- 2,000,000 a year, for a single-use syringe filter.
- Carries the membrane against pressure and drains filtrate into a vial or needle, retaining 0.2 mL at most.
- Heights from the membrane's underside, z = 0; radii from the axis.
- Membrane: 30 mm disc, 0.16 mm thick, cannot be melted; at least 5 cm² must work.
- Upper half, PP: plug radius 14.95 at z = 0.16, widening to 15.26 at z = 0.41, then 1° draft up to a flange at z = 1.5. Its groove (section radius 0.38, centred at radius 14.7, z = -0.18) must pinch the film to 0.08 mm. The joint is permanent.
- PP ring, injected later: inner wall radius 16.7, underside z = -1.4, opening radius 15.9, lip 0.5.
- Needle hub: male Luer slip, ISO 80369-7; tip 3.925 to 3.99 mm, 6% taper over 7.5 mm or more. Vial mouth: 6 mm.
- 6 bar working, 15 bar burst; aqueous and organic samples.

Since the plug and ring are PP, I use medical PP, injection moulded in a straight-pull tool. The spout lies in one mould half, so no parting line crosses its taper.

A bore of 15.05 mm radius centres the membrane and gives the plug 0.2 mm a side to melt in a shear weld. The wall is 1.65 mm thick; its top slopes into a melt trap, and its outer rim stops the flange at z = 1.5. A bead of 0.3 mm section radius, concentric with the groove, leaves the 0.08 mm pinch.

Twelve ribs at 1 mm pitch leave the film spans of 0.56 mm, and a bar keeps it out of the 2.0 mm port. Channels 0.3 mm deep plus the narrow bore retain about 0.15 mL. The chamber's 13.5 mm radius gives 5.7 cm².

The disc thickens from about 2 mm to 3.1 mm at the spout. The spout is 3.97 mm at its tip and 5.2 mm where its root fillet begins, so it hangs freely in the vial's mouth.

The model, in CadQuery:

```python
"""Outlet half."""

from math import radians, tan
import cadquery as cq

DRAFT = tan(radians(1))
RING_H = 4.2
RING_TOP = 2.8  # the membrane lies low in the ring, which leaves height for the weld and the inlet's wall
RING_BOTTOM = RING_TOP - RING_H
UNDER_R = 15.9  # the opening underneath
FLANGE_R, LIP, SEAT_ROUND = 16.7, 0.5, 0.25  # the ring's seat on the halves
MEMBRANE_R, MEMBRANE_T = 15, 0.16  # a pliable, porous film on a nonwoven web
CHAMBER_R, CHAMBER_SLOPE = 13.5, 0.1  # 5.7 cm2 of working area
BEAD_R, BEAD_ROUND, BEAD_H = 14.7, 0.3, 0.12  # pinch bead, close to the weld, where the rims part least
WELD_R = MEMBRANE_R + 0.05  # the wall's bore, which also centres the membrane
WELD_DEPTH = 1.0
LEAD_H = 0.25
STOP_R, STOP_Z = 16.2, 1.5  # the inlet's flange lands on the wall's rim, which ends the weld and sets the squeeze
TRAP_Z, TRAP_ROUND = 1.0, 0.15  # the wall's top falls away from the weld into a trap for the melt
RIBS, FIRST_RIB_R, RIB_PITCH = 12, 1.7, 1.0
RIB_W, RIB_H, RIB_DRAFT = 0.6, 0.3, 15
CHANNELS, CHANNEL_W = 6, 0.7  # radial
BAR_W, BAR_H, BAR_DRAFT = 0.6, 0.8, 3  # support across the port
LUER_TAPER = 0.06
TIP_D, TIP_ROUND, SPOUT_L = 3.97, 0.3, 14
TIP_Z = RING_BOTTOM - SPOUT_L
TAPER_L = 9
ROOT_D, ROOT_FILLET = 5.2, 1.2  # where the spout leaves the cone
BELLY_H = 2.0  # cone on the underside
KNEE_R, KNEE_H, KNEE_ROUND = 14.2, 0.8, 3  # it starts steeply, so that the wall is thick beside the weld
BORE_D, PORT_D = 2.3, 2.0


def rim(z):
    """The point at height z on the outer edge of the halves, which has draft both ways from the membrane."""
    return FLANGE_R - abs(z) * DRAFT, z


def seat(face_z, opening_r):
    """Outline of a half under a lip of the outer ring, from its edge to the ring's opening at face_z."""
    way = 1 if face_z > 0 else -1
    flange_z = face_z - way * LIP
    return [rim(flange_z - way * (FLANGE_R - opening_r) * DRAFT), (opening_r + LIP * DRAFT, flange_z), (opening_r, face_z)]


BOTTOM_SEAT = seat(RING_BOTTOM, UNDER_R)
KNEE, SPOUT_ROOT = (KNEE_R, RING_BOTTOM - KNEE_H), (ROOT_D / 2, RING_BOTTOM - BELLY_H)


def round_off(section, radius, *corners):
    """Fillets those corners of a section."""
    for x, z in corners:
        section.reset().vertices(cq.selectors.NearestToPointSelector((x, z, 0))).fillet(radius)
    section.reset()


def ribs(floor, first=0):
    """Concentric ribs that stand on z = floor and face the membrane, broken by radial channels"""
    way = 1 if floor < 0 else -1
    middle = floor + way * RIB_H / 2
    profiles = (
        cq.Sketch()
        .push([(FIRST_RIB_R + k * RIB_PITCH, middle) for k in range(first, RIBS)])
        .trapezoid(RIB_W, RIB_H, 90 - RIB_DRAFT, angle=90 - 90 * way)
    )
    field = cq.Workplane("XZ").placeSketch(profiles).revolve(360, (0, 0, 0), (0, 1, 0))
    groove = cq.Sketch().push([(0, middle)]).trapezoid(CHANNEL_W, RIB_H, 90 - RIB_DRAFT, angle=90 + 90 * way)
    channel = cq.Workplane("YZ").placeSketch(groove).extrude(CHAMBER_R)
    for k in range(CHANNELS):
        field = field.cut(channel.rotate((0, 0, 0), (0, 0, 1), k * 360 / CHANNELS))
    return field


shoulder, wall_top = TIP_Z + TAPER_L, MEMBRANE_T + LEAD_H + WELD_DEPTH
tip, trap = (TIP_D / 2, TIP_Z), (STOP_R - (STOP_Z - TRAP_Z) * DRAFT, TRAP_Z)

# Spout, cone and wall
outline = [
    (BORE_D / 2, TIP_Z), tip, ((TIP_D + LUER_TAPER * TAPER_L) / 2, shoulder),
    (ROOT_D / 2 - (SPOUT_ROOT[1] - shoulder) * DRAFT, shoulder), SPOUT_ROOT, KNEE, *BOTTOM_SEAT[::-1],
    rim(0), rim(STOP_Z), (STOP_R, STOP_Z), trap, (WELD_R + wall_top * DRAFT, wall_top), (WELD_R, 0),
    (CHAMBER_R, 0), (CHAMBER_R - CHAMBER_SLOPE, -RIB_H), (PORT_D / 2, -RIB_H),
]
section = cq.Sketch().polygon(outline + outline[:1])
round_off(section, TIP_ROUND, tip)
round_off(section, ROOT_FILLET, SPOUT_ROOT)
round_off(section, KNEE_ROUND, KNEE)
round_off(section, TRAP_ROUND, trap)
round_off(section, SEAT_ROUND, *BOTTOM_SEAT[:2], (CHAMBER_R - CHAMBER_SLOPE, -RIB_H))
half = cq.Workplane("XZ").placeSketch(section).revolve(360, (0, 0, 0), (0, 1, 0))

# Pinch bead
bead = (
    cq.Workplane("XZ")
    .moveTo(BEAD_R, BEAD_H - BEAD_ROUND)
    .circle(BEAD_ROUND)
    .revolve(360, (0, 0, 0), (0, 1, 0))
)
half = half.union(bead).union(ribs(-RIB_H))

# Support across the port, which leaves two openings; it has draft both ways from the bore pin's shut-off
bar_top = BAR_W / 2 - RIB_H * tan(radians(BAR_DRAFT))
bar_bottom = BAR_W / 2 - (BAR_H - RIB_H) * tan(radians(BAR_DRAFT))
bar = (
    cq.Workplane("XZ")
    .polyline([
        (-bar_bottom, -BAR_H), (bar_bottom, -BAR_H), (BAR_W / 2, -RIB_H),
        (bar_top, 0), (-bar_top, 0), (-BAR_W / 2, -RIB_H),
    ])
    .close()
    .extrude(FIRST_RIB_R, both=True)
)

result = half.union(bar)
```
